Light from a small red lamp deep in a switch has to reach the face of its button, which moves 1.4 mm toward the lamp when pressed. With heights from the mounting face, forward positive, and the button at rest, the lamp's top is at -9.5 mm; the way up is a bore through the plunger, 1.06 mm across at its end at -7.8 mm and widening evenly to 1.3 mm at 5.8 mm. In the button there is a 2.9 mm recess with its seat, a ledge 0.15 mm wide round a 2.6 mm opening, at 5.9 mm and its edge at 6.98 mm, which must end up watertight and with nothing standing proud; 200,000 pieces a year, for outdoor use at -40 to 85 °C.

One clear polycarbonate moulding serves as both lens and pipe, so the light crosses no joint on its way up.

The stem tapers by 0.5° a side, from 1.22 to 0.98 mm. That follows the bore with 0.04 mm a side and lets the long stem leave the mould. It ends 0.1 mm inside the plunger, which protects the polished end. The gap to the lamp is 1.8 mm at rest and 0.4 mm when pressed.

The head is 2.82 mm across and is bonded on its seat and all round its side. The seat alone wouldn't surely close the recess to water: the head covers 0.11 mm of the ledge, and at the gate's flat only 0.03 mm, less than the 0.04 mm by which it can sit off centre. So the adhesive must fill the whole gap round the head, which is 0.04 mm wide and 0.12 mm at the flat. Its face is slightly domed, from 6.80 mm at the edge to 6.95 mm in the middle, and so stays below the button's edge. The mould frosts this face to spread the light.

One side of the head has a small flat for the gate, so the cut-off stub doesn't foul the round recess.

The part in CadQuery (millimetres):

```python
"""Light pipe."""

from math import asin, cos, radians, sin, tan
import cadquery as cq

PIN_DRAFT = tan(radians(0.5))
FIT = 0.04
CLEAR = 0.3  # along the axis, at the end of the stroke
TRAVEL = 1.4
BOSS_END = -11.4
WELL_FLOOR = BOSS_END + 0.7
LED_H = 1.2
LIGHT_R = 0.65
RIVET_TOP = 5.8
NOSE = WELL_FLOOR + LED_H + CLEAR + TRAVEL
LENS_R = 1.45
LENS_EDGE = 6.8
LENS_TOP = 6.95
LENS_SEAT, LENS_FLAT = RIVET_TOP + 0.1, LENS_R - 0.12
PIPE_END = NOSE + 0.1

head_r, stem_r = LENS_R - FIT, LIGHT_R - FIT

# the lens is a spherical cap, centred on the axis
cap_h = LENS_TOP - LENS_EDGE
dome_r = (head_r**2 + cap_h**2) / (2 * cap_h)
half = asin(head_r / dome_r) / 2
dome_mid = (dome_r * sin(half), LENS_TOP - dome_r * (1 - cos(half)))

pipe = (
    cq.Workplane("XZ")
    .polyline([
        (0, LENS_TOP),
        (0, PIPE_END),
        (stem_r - (LENS_SEAT - PIPE_END) * PIN_DRAFT, PIPE_END),
        (stem_r, LENS_SEAT),
        (head_r, LENS_SEAT),
        (head_r, LENS_EDGE),
    ])
    .threePointArc(dome_mid, (0, LENS_TOP))
    .close()
    .revolve(360, (0, 0), (0, 1))
)

# the gate is cut off flush with this flat
gate = (
    cq.Workplane("XY")
    .box(4, 1, 4, centered=(True, False, True))
    .translate((0, LENS_FLAT, LENS_EDGE))
)

result = pipe.cut(gate)
```
